On the left side of a wafer prealigner, a post has to hold the base and top plates apart. It also carries the slot sensor that finds the home position of the shelves' cam, and two cable ties.

Dimensions are in mm from the spindle axis at deck level, x right, y rear, z up.

- Base: top face at z 7, one M4 screw from below at x -76.5, y 18.
- Top plate: underside at z 134, one M4 screw from above on the same axis.
- Slot sensor: seat on the plane x -70.5, facing right; M2 screws at y 21.7, z 123 and 131.
- Cable tie mounts: same plane, M3 screws at y 18, z 48 and 108.
- The side cover's inner face is at x -87.5.

If the lift stalls against its upper stop, it pushes the plates apart with 57 N. Dry indoor air. 300 a year.

A sensor and two tie mounts need a flat face, so the post is a square bar and not a round one. The sensor's plane lies 6 mm from the screws' axis, which makes a symmetrical bar 12 mm wide. It ends 5 mm short of the cover.

The post is milled from 6061-T6 to 127 mm long and anodised. Strength decides nothing: if it took the whole 57 N alone, the section round the M4 thread would see 57 / (144 - 13) = 0.4 N/mm².

The tight spot is the top end. The M4 thread there is 9 mm deep, and the upper M2 hole for the sensor enters only 3 mm below the end. It runs 3.7 mm off the post's axis, so it passes the M4 thread with 0.7 mm between them and keeps 1.3 mm to the side face. On the centre line the two would meet.

The tie mounts' M3 threads are 6.5 mm deep.

The part in FreeCAD (millimetres):

```python
"""Square post. Also carries the sensor for the shelves' cam.

The origin lies on the post's own axis at its foot: x -76.5, y 18, z 7 from the spindle axis at deck level. The axes point the same way.
"""

import FreeCAD as App
import Part
from FreeCAD import Vector

BASE_Z = 7
TOP_Z = 140
TOP_T = 6
CEILING_Z = TOP_Z - TOP_T
ROOM_H = CEILING_Z - BASE_Z
SQUARE_POST, SQUARE_POST_W = (-76.5, 18), 12
SECTOR_Z = 128.5
POST_TIE_ZS = (48, 108)
TIE_THREAD = (3, 6.5)
SENSOR_SCREWS = [(-4, 6), (4, 6)]
PITCH = {1.6: 0.35, 2: 0.4, 2.5: 0.45, 3: 0.5, 4: 0.7, 6: 1}
FOOT_THREAD = (4, 9)
SENSOR_THREAD = (2, 4.5)
UP = Vector(0, 0, 1)
DOWN = Vector(0, 0, -1)
LEFT = Vector(-1, 0, 0)


def drill(shape, points, way, d, depth):
    for p in points:
        shape = shape.cut(Part.makeCylinder(d / 2, depth, Vector(*p), way))
    return shape


def tap(shape, points, way, m, depth):
    """A blind thread; the tap drill runs two pitches further."""
    shape = drill(shape, points, way, m, depth)
    return drill(shape, points, way, m - PITCH[m], depth + 2 * PITCH[m])


def sensor_holes(place, z=0, pattern=SENSOR_SCREWS):
    """Where a sensor at that place is screwed on."""
    return [place.multVec(Vector(x, y, z)) for x, y in pattern]


SPREAD_SENSOR = App.Placement(
    Vector(SQUARE_POST[0] + SQUARE_POST_W / 2, SQUARE_POST[1] - 2.3, SECTOR_Z - 1.5),
    App.Rotation(Vector(0, 1, 0), 90),
)

post = Part.makeBox(SQUARE_POST_W, SQUARE_POST_W, ROOM_H, Vector(-SQUARE_POST_W / 2, -SQUARE_POST_W / 2, 0))
post = tap(post, [(0, 0, 0)], UP, *FOOT_THREAD)
post = tap(post, [(0, 0, ROOM_H)], DOWN, *FOOT_THREAD)
post = tap(post, [(SQUARE_POST_W / 2, 0, z - BASE_Z) for z in POST_TIE_ZS], LEFT, *TIE_THREAD)
to_post = App.Placement(Vector(-SQUARE_POST[0], -SQUARE_POST[1], -BASE_Z), App.Rotation())
post = tap(post, sensor_holes(to_post * SPREAD_SENSOR), LEFT, *SENSOR_THREAD)

result = post
Part.show(result)
```
